The middle section of a demolition machine's arm is a welded box. This part closes its top.

Measure x from the pin at the box's root towards the pin at its tip, at x 1110, and heights from the line between the pins.

- Two side plates, 12 mm thick, stand 94 mm apart. Their top edges lie at about 48 mm at x 134, dip to 46 at x 300 and rise to 48 at x 1035.
- A stop on the neighbouring section swings between the sides, up to 123 mm from the root pin.
- The next section swings between them at the tip, back to x 1062.
- The box bends with up to 20 kN m at x 238, where the sides are 163 mm deep.
- A hose shield and a fin are welded on top.
- The load reverses and shakes. 100 a year.

A strip between the sides ties them together and keeps them from buckling or twisting. It is 94 mm wide, and its upper face lies about 3 mm below the side plates' edges, which leaves a corner for the weld along each side.

It runs from x 134 to x 1035. That clears the swinging stop by some 16 mm and the next section by 27 mm, and closes the box everywhere else.

The deep sides carry most of the bending at x 238, so 8 mm is enough here. The material is S355, like the sides, whose load it shares. The strip is laser cut flat and follows the sides' dip with a single bend of about 1° at x 300.

CAD program (CadQuery, mm):

```python
"""Second arm top."""

import math
import cadquery as cq

FORK_IN = 47
FLANGE_T = 8
FLANGE_R = 10
ARM2_TOP = [(134, 45.5), (300, 43), (1035, 44.5)]

half = FORK_IN

start, bend, end = (cq.Vector(x, z) for x, z in ARM2_TOP)
before = (bend - start).normalized()
after = (end - bend).normalized()

# The metal lies below the path; FLANGE_R is the inside radius, on the upper face
down_before = cq.Vector(before.y, -before.x) * FLANGE_T
down_after = cq.Vector(after.y, -after.x) * FLANGE_T
back = FLANGE_R * math.tan(before.getAngle(after) / 2)
arc_start = bend - before * back
arc_end = bend + after * back

low_end = end + down_after
low_arc_end = arc_end + down_after
low_arc_start = arc_start + down_before
low_start = start + down_before

# A folded strip: the path lies in x and z, and the width is centred on y = 0.
result = (
    cq.Workplane("XZ")
    .moveTo(start.x, start.y)
    .lineTo(arc_start.x, arc_start.y)
    .tangentArcPoint((arc_end.x, arc_end.y), relative=False)
    .lineTo(end.x, end.y)
    .lineTo(low_end.x, low_end.y)
    .lineTo(low_arc_end.x, low_arc_end.y)
    .tangentArcPoint((low_arc_start.x, low_arc_start.y), relative=False)
    .lineTo(low_start.x, low_start.y)
    .close()
    .extrude(half, both=True)
)
```
